A quadcopter's battery lies on a flat deck, pressed down with up to 37 N, and must neither slide nor touch the screw heads there. Datum is the frame's centre, y toward the tail. The heads are 5.7 mm across and 1.65 mm high, at (±15.2, 31), (±13.5, 61) and (±12.3, -31).

These deck openings stay free: strap slots outside x = ±14.8 up to y = 27.2; a window 16.6 × 9.8 mm at (0, -0.5); tie slots within x = ±2.6 to ±4.6, y = 8.5 to 20.5; 2.5 mm holes at (±12, 4.8); a 6.5 mm hole at (0, 61) for an antenna's SMA socket, with a nut 8 mm across flats; and vents with corners (0, 22.8), (±5, 36.3), (0, 43.2) and (±1.3, 47.8), (±11.3, 33.3), (±9.6, 45), (±1.3, 56.5). The deck's tail is 32.6 mm wide. Rain and dust are usual; 10,000 a year.

Grip and a soft seat call for rubber. EPDM stands rain and sun, and sheet with a ready diamond tread and adhesive back needs only one stroke of a steel-rule die for outline and openings.

Thickness follows from the screw heads. At 2.5 mm the battery lies 0.85 mm above them, and still 0.65 mm with the 0.2 mm tread pressed flat. A 1.5 mm sheet would leave it resting on the heads.

The pad runs from y = -10 to 59. It is 28.8 mm wide beside the strap slots, 0.4 mm clear of each, and 31.6 mm behind them. Cut-outs of 3.2 mm radius clear the heads at its edges, and side notches free the 2.5 mm holes. The tail edge is hollowed by 1.3 mm, which uncovers the 6.5 mm hole but alone would leave no room for the socket's nut: its corners reach 4.6 mm from the hole's centre, and the rubber would begin at 3.3 mm. A further cut-out of 5 mm radius about (0, 61) therefore clears the nut by 0.4 mm, and leaves 1.7 mm of rubber beside the vents. Window and vents repeat the deck's outlines, while each pair of tie slots gets one larger opening.

The model, in CadQuery:

```python
"""Grip pad. Lies with the grooves of its diamond tread along x and y, so the pad is turned 45 degrees anticlockwise about the frame's centre from the brief's axes."""

import math
import cadquery as cq

AFT_POST = (15.2, 31)
TAIL_POST = (13.5, 61)
WINDOW_CORNER_R = 0.9
WINDOW_YS, WINDOW, WINDOW_R = (-15.2, -0.5), (16.6, 9.8), 3
MOUNT_Y, MOUNT_PITCH = -7.2, 24
TIE_SLOT_Y = 14.5
DIAMOND = [(0, 22.8), (5, 36.3), (0, 43.2)]
VENT = [(1.3, 47.8), (11.3, 33.3), (9.6, 45), (1.3, 56.5)]
PAD_T = 2.5  # the pack lies clear of the deck screws' heads, even with the tread pressed flat
PAD_FRONT, PAD_BACK = -10, 59
PAD_HALF, PAD_TAIL_HALF, PAD_CORNER_R = 14.4, 15.8, 0.5
PAD_SCOOP, PAD_SCOOP_R = 1.3, 42
PAD_HEAD_R, PAD_MOUNT_W = 3.2, 5.2
PAD_NUT_R = 5  # round the nut of the antenna's socket, 8 across flats
PAD_SLOT_X, PAD_SLOT, PAD_SLOT_R = 4.5, (4.6, 13.2), 1.8
TREAD_PITCH, TREAD_DEPTH, TREAD_ANGLE = 1.45, 0.2, 45


def polar(radius, angle):
    return (radius * math.cos(math.radians(angle)), radius * math.sin(math.radians(angle)))


def both_sides(*points):
    return [(side * x, y) for x, y in points for side in (1, -1)]


def whole(half):
    """The right half of an outline, from nose to tail, and its mirror image back again."""
    return [*half, *[(-x, *rest) for x, *rest in reversed(half) if x]]


def window(points):
    return cq.Workplane("XY").polyline(points).close().extrude(PAD_T).edges("|Z").fillet(WINDOW_CORNER_R)


def rounded_slots(points, size, radius):
    return cq.Workplane("XY").pushPoints(points).rect(*size).extrude(PAD_T).edges("|Z").fillet(radius)


def tail_vents():
    """The diamond and the two slanted vents that deck and pad share."""
    return window(VENT).mirror("YZ", union=True).union(window(whole(DIAMOND)))


step = AFT_POST[1]
half = [(PAD_HALF, PAD_FRONT), (PAD_HALF, step), (PAD_TAIL_HALF, step), (PAD_TAIL_HALF, PAD_BACK)]
length = PAD_BACK - PAD_FRONT
pad = (
    cq.Workplane("XY")
    .polyline(whole(half))
    .close()
    .extrude(PAD_T)
    .pushPoints([(0, PAD_BACK - PAD_SCOOP + PAD_SCOOP_R)])
    .circle(PAD_SCOOP_R)
    .cutBlind(PAD_T)
    .pushPoints(both_sides(AFT_POST, TAIL_POST))
    .circle(PAD_HEAD_R)
    .cutBlind(PAD_T)
    .pushPoints([(0, TAIL_POST[1])])
    .circle(PAD_NUT_R)
    .cutBlind(PAD_T)
    .pushPoints(both_sides((PAD_HALF, MOUNT_Y + MOUNT_PITCH / 2)))
    .slot2D(2 * PAD_HALF - MOUNT_PITCH + PAD_MOUNT_W, PAD_MOUNT_W)
    .cutBlind(PAD_T)
    .edges("|Z")
    .filter(lambda corner: abs(corner.Center().x) > PAD_HALF - PAD_CORNER_R)
    .fillet(PAD_CORNER_R)
    .cut(rounded_slots([(0, WINDOW_YS[1])], WINDOW, WINDOW_R))
    .cut(rounded_slots(both_sides((PAD_SLOT_X, TIE_SLOT_Y)), PAD_SLOT, PAD_SLOT_R))
    .cut(tail_vents())
    .rotate((0, 0, 0), (0, 0, 1), TREAD_ANGLE)
)

middle = polar(PAD_FRONT + length / 2, 90 + TREAD_ANGLE)
for plane in ("XZ", "YZ"):
    grooves = (
        cq.Workplane(plane, origin=(*middle, PAD_T))
        .workplane(offset=-length)
        .rarray(TREAD_PITCH, 1, round(length / TREAD_PITCH) + 1, 1)
        .polygon(4, 2 * TREAD_DEPTH)
        .extrude(2 * length)
    )
    pad = pad.cut(grooves)

result = pad
```
